- Sits in a slipping clutch that protects a camera head's worm gear when somebody forces the head round.
- On one side: a bronze gear wheel, bore 30, which turns when the clutch slips at 7 N m.
- On the other: a disc spring, 45 outside and 30.5 bore, pressing with 1,280 N.
- Both sit on a hub 30 across, with a lengthwise slot 5 wide cut through its wall. A shaft of 25 fills the hub's bore.
- The spring and the nut beyond it must not be dragged round by the slipping wheel.
- Lightly greased, inside a sealed housing.
- 200 a year.

The washer has to rub on the wheel and yet stay still against the spring, so it is keyed to the hub. One tab, 4.8 wide, reaches into the 5 mm slot.

The spring's rim presses at a radius of about 22, and so thin a washer hardly spreads that inward. At a friction of 0.15, the wheel drags it with 1,280 N x 0.15 x 22 mm = 4.2 N m. That puts about 305 N on the tab. It bears on the slot's side over 2.0 x 1.52 mm, as the hub's round outside falls away there, at some 100 MPa, which 304 stainless takes. The tab stops at a radius of 12.8, which is 0.3 clear of the shaft.

The ring is 45 outside, like the spring, whose rim presses there. Its bore is 30.2, so it slides freely on the hub and passes on the full force.

Stainless keeps the rubbing face free of rust, which would change the slipping torque. The washer is laser-cut from 1.52 sheet. Tumbling takes off the burr, which would otherwise score the bronze.

CAD program (build123d, mm):

```python
"""Pressure washer."""

from build123d import *

T15 = 1.52
PITCH = {3: 0.5, 4: 0.7, 5: 0.8, 6: 1, 8: 1.25, 10: 1.5, 12: 1.75, 16: 2}
SLIP_SEAT = 30
SLIP_SPRING = (30.5, 45, 1.25, 1.6)  # bore, outside, thickness, fitted height
SLIP_TAB = (4.8, 12.8)
SUB = Mode.SUBTRACT


def outline(points, radius=0):
    """A face on a polygon with rounded corners: one radius, or one for each corner."""
    face = Face(Wire.make_polygon([Vector(*p) for p in points]))
    face = face if face.normal_at().Z > 0 else -face
    for point, r in zip(points, radius if isinstance(radius, (tuple, list)) else [radius] * len(points)):
        if r:
            face = face.fillet_2d(r, [face.vertices().sort_by_distance((*point, 0))[0]])
    return face


def rectangle(width, height, radius=0, x=0, y=0):
    return outline([(x + s * width / 2, y + t * height / 2) for s, t in ((1, -1), (1, 1), (-1, 1), (-1, -1))], radius)


def plate(face, thickness, *holes):
    """A flat piece on z = 0, less its drilled holes."""
    with BuildPart() as part:
        extrude(face, thickness, dir=(0, 0, 1))
        if holes:
            add(drilled(holes), mode=SUB)
    return part.part


def drilled(holes):
    """What drills and taps take away."""
    tools = []
    for h in holes:
        plane = Plane(h["at"], z_dir=h["along"]).offset(-1)
        tool = Solid.make_cylinder((h["d"] - PITCH[h["d"]] if h["thread"] else h["d"]) / 2, h["depth"] + 1, plane)
        if h["blind"]:
            tool = tool.fuse(Solid.make_cone(h["d"] / 2, 0, 0.3 * h["d"], plane.offset(h["depth"] + 1)))
        if h["sink"]:
            tool = tool.fuse(Solid.make_cone(h["sink"] / 2 + 1, 0, h["sink"] / 2 + 1, plane))
        tools.append(tool.fuse(Solid.make_cylinder(h["d"] / 2, h["thread"] + 1, plane)) if h["thread"] else tool)
    return tools


def keyed_ring(outside):
    """A ring on the slip hub, with a tab in its slot."""
    width, radius = SLIP_TAB
    with BuildSketch(mode=Mode.PRIVATE) as sketch:
        Circle(outside / 2)
        Circle(SLIP_SEAT / 2 + 0.1, mode=SUB)
        add(rectangle(4, width, 0, radius + 2))
    return sketch.face()


result = plate(keyed_ring(SLIP_SPRING[1]), T15)
```
